A gripper's plastic flange must always go onto its robot at the same angle. One pin does this, together with the centring ring in the middle of the flange; the flange's screws carry the load.

- Gripper side: a blind hole of 5.93 mm, 4 mm deep, in glass-filled polyamide. The pin goes in once and must not come out with the robot.
- Robot side: a 6 mm H7 hole. The pin should reach about 6 mm into it and find it by feel, since the fitter can't see it.
- Food area with daily wash-down.
- 3,000 a year.

Wash-down calls for stainless steel, so the pin is turned from 316 bar. It is 10 mm long: 4 mm in the flange and 6 mm in the robot.

The diameter is 5.98 mm, which leaves 0.02 mm in the smallest H7 hole. That slides freely and still fixes the angle. In the 5.93 mm hole the same diameter is a press fit of 0.05 mm, and a knurl on the foot bites into the polyamide so that the pin stays when the gripper is pulled off.

The free end has a 15° lead, 1.2 mm long, down to about 5.3 mm, so it finds the robot's hole blind. The foot has a 0.4 mm chamfer to start it straight in the press.

The part in FreeCAD (millimetres):

```python
"""Locating pin."""

from math import radians, tan

import FreeCAD as App
import Part
from FreeCAD import Vector

LEAD_IN = 0.4
PIN_PLAY = 0.02
PIN_D = 6
PIN_L = 10
PIN_LEAD, PIN_LEAD_ANGLE = 1.2, 15


def slope(degrees):
    return tan(radians(degrees))


# Its foot is knurled, and the teeth bite into the flange; they are not drawn
r = (PIN_D - PIN_PLAY) / 2
end = r - PIN_LEAD * slope(PIN_LEAD_ANGLE)
profile = Part.makePolygon([
    Vector(0, 0, 0),
    Vector(r - LEAD_IN, 0, 0),
    Vector(r, 0, LEAD_IN),
    Vector(r, 0, PIN_L - PIN_LEAD),
    Vector(end, 0, PIN_L),
    Vector(0, 0, PIN_L),
    Vector(0, 0, 0),
])
pin = Part.Face(profile).revolve(Vector(0, 0, 0), Vector(0, 0, 1), 360)

result = pin
Part.show(result)
```
